Six of these separate the metal layers in the contact pack of a guitar switch. The layers' clamped ends are up to 10 mm wide and 16.2 mm high, held on two 4.4 mm sleeves, 4.6 mm above and below the centre. The metal layers add up to 3.64 mm, and the pack ends in a 1.52 mm tapped plate; two M3 x 14 screws must pass right through everything. They clamp with about 500 N each, and the pack must stay tight while wires are soldered a few millimetres away. Signals are up to 5 V, and neighbouring layers should stay at least 0.5 mm apart. The yearly need is 1.2 million. The shop's press dies take metal strip only; it can also mould, mill, turn and laser-cut.

Solder heat under a constant clamp rules out a thermoplastic that could soften and let the pack go slack. Paper-phenolic laminate does not melt, insulates well and comes as flat sheet.

At 1.2 mm it gives more than twice the separation asked for. The whole pack is then 6 × 1.2 + 3.64 + 1.52 = 12.36 mm, so a 14 mm screw fills the tapped plate.

The outline is 10.2 by 17.8 mm, so it covers the clamped ends on every side and supports them to their edges. The 4.5 mm holes slide over the sleeves without force. At least 2.0 mm of laminate remains round each hole, and the corners are rounded by 0.5 mm.

As the dies take no laminate, the pieces are laser-cut and then tumbled until the edges are clean of char, which could conduct. At 1.2 million a year that is the dear way; a die for laminate would be worth pricing.

The part in OpenSCAD (millimetres):

```openscad
// Spacer.

$fn = 96;

spacer_w = 10.2;
spacer_h = 17.8;
spacer_t = 1.2;
spacer_r = 0.5;
screw_span = 9.2;
stack_hole = 4.5;
screws = [[0, screw_span / 2], [0, -screw_span / 2]];

eps = 0.01;

module spacer() {
    difference() {
        linear_extrude(spacer_t)
            offset(r = spacer_r)
                square([spacer_w - 2 * spacer_r, spacer_h - 2 * spacer_r], center = true);

        for (p = screws)
            translate([p[0], p[1], -eps])
                cylinder(d = stack_hole, h = spacer_t + 2 * eps);
    }
}

spacer();
```
